Three cross beams tie the posts of a pallet dispenser together near the floor and carry its roller bed. All three should be interchangeable; 90 are needed a year.

Datum: middle of the beam's top face, x along the beam.

- Posts: flat steel faces at x = ±975, 100 mm wide in y.
- Bed pads: 50 × 100 mm, on the top face at x = ±780. M10 screws at y = ±32 come through them and end 6 mm below the top face. Up to 4 kN down on each pad.
- Drive trough, on two of the beams: M16 studs at x = ±170, y = 0, held in plates on the top face, end 15 mm below it. 1.3 kN down on each.
- One beam also has a motor shelf welded to its rear side, x = 290 to 535.
- The floor is 100 mm below the top face.

I lay a 100 × 50 × 3 mm rectangular tube flat between the posts. Its width matches theirs, so it can be welded along both edges, and it leaves 50 mm under it. S235 tube only needs sawing to 1,950 mm and drilling.

With the ends taken as pinned, pads and studs give 4 × 0.195 + 1.3 × 0.805 = 1.8 kN m at the studs. The tube has about 12.2 cm³ there after the hole, so roughly 150 MPa, against a yield of 235.

The screws and studs hold in the pads and plates above, so the beam needs room for their ends and no threads: four 14 mm holes at x = ±780 and two 20 mm holes at x = ±170, all in the top wall only. Every beam gets the full set, although one has no studs. That keeps a single part for all three places.

The part in CadQuery (millimetres):

```python
"""Base beam. The origin is the centre of the tube, 25 mm below the brief's datum; the top face lies at z = 25."""

import cadquery as cq

SIDES = (-1, 1)


def box_section(w, h, wall):
    return {"w": w, "h": h, "wall": wall, "r": wall + 2}


HALF_WIDTH = 1025
POST = box_section(50, 100, 4)
INSIDE_X = HALF_WIDTH - POST["w"]
BASE_BEAM = box_section(100, 50, 3)
FRAME_X = 805
WALL = 4
LEG_X = FRAME_X - POST["w"] / 2
PAD_SCREW = 32
JACK_X = 170


def stock(section, length):
    """A length of box tube along X, centred on the origin."""
    w, h, wall, r = (section[k] for k in ("w", "h", "wall", "r"))
    outside = cq.Workplane("XY").box(length, w, h).edges("|X").fillet(r)
    inside = cq.Workplane("XY").box(length, w - 2 * wall, h - 2 * wall).edges("|X").fillet(r - wall)
    return outside.cut(inside)


result = (
    stock(BASE_BEAM, 2 * INSIDE_X)
    .faces(">Z")
    .workplane(origin=(0, 0, 0))
    .pushPoints([(s * JACK_X, 0) for s in SIDES])
    .hole(20, WALL)
    .pushPoints([(s * LEG_X, t * PAD_SCREW) for s in SIDES for t in SIDES])
    .hole(14, WALL)
)
```
